Six hoses run along the top of a loader's boom, out of a sheet-metal channel and forwards to the tip. One plate on each side holds the mouth of that channel and the round bars that guide the hoses.

Datum: the front one of two M10 threads in a stand on the boom; x to the rear, y up.

- The second thread is at (44, 0).
- Three 20 mm bars with M10 threads in their ends span between the plates, at (-10, 57), (-62, 9) and (-114, -2).
- The channel starts at x = 66 and fills y = 8 to 66. It is welded on.
- A thin lip is welded between (-80, 60) and (-46, 84).
- The hoses are 17 mm thick and run at y = 34.
- Loads are light: hoses dragging, and branches. 120 a year.

This plate is mostly a hole pattern with an outline drawn round it. Five 11 mm clearance holes take M10 bolts: two into the stand and three into the ends of the bars. With all threads in the neighbours, the plate needs only laser cutting.

S235 is enough for hose drag. I use 8 mm so that the edge stands up to branches and the plate holds the bars square. It measures 217 x 106 mm.

At the rear it laps the channel by 22 mm, which gives the weld some length. In front it ends 15 mm past the last bar's centre. The top edge rises along the lip and falls again towards the channel, and all corners are rounded by 6 to 30 mm, so that branches slide off.

The model, in FreeCAD:

```python
"""Guide side. x runs to the rear and y up, as in the brief, but the brief's datum, the front thread in the stand, is at (562, 368) here."""

import math

import FreeCAD as App
import Part
from FreeCAD import Vector

COVER_T = 8
GUIDE_BOLTS = [(562, 368), (606, 368)]
GUIDE_STAY = [(552, 425), (500, 377), (448, 366)]
GUIDE_Z = 376
GUIDE_H = 58


def outline(*corners):
    """A polygon; a corner's third number is its radius."""
    points = [Vector(x, y, 0) for x, y, r in corners]
    arcs = []
    for i, (x, y, r) in enumerate(corners):
        p = points[i]
        u = (points[i - 1] - p).normalize()
        v = (points[(i + 1) % len(points)] - p).normalize()
        half = u.getAngle(v) / 2
        setback = r / math.tan(half)
        middle = p + (u + v).normalize() * (r / math.sin(half) - r)
        arcs.append((p + u * setback, middle, p + v * setback))
    edges = []
    for i, (start, middle, end) in enumerate(arcs):
        edges.append(Part.LineSegment(arcs[i - 1][2], start).toShape())
        edges.append(Part.Arc(start, middle, end).toShape())
    return Part.Face(Part.Wire(edges))


def clearance(m):
    return {8: 9, 10: 11, 12: 13.5}[m]


def cheek_plate(corners, t, bolts):
    plate = outline(*corners).extrude(Vector(0, 0, t))
    holes = [Part.makeCylinder(clearance(10) / 2, t + 2, Vector(x, y, -1)) for x, y in bolts]
    return plate.cut(holes)


corners = [(424, 352, 10), (626, 352, 14), (650, GUIDE_Z, 6), (650, GUIDE_Z + GUIDE_H - 6, 6), (590, 456, 30), (510, 458, 20), (472, 424, 20)]

result = cheek_plate(corners, COVER_T, GUIDE_BOLTS + GUIDE_STAY)
Part.show(result)
```
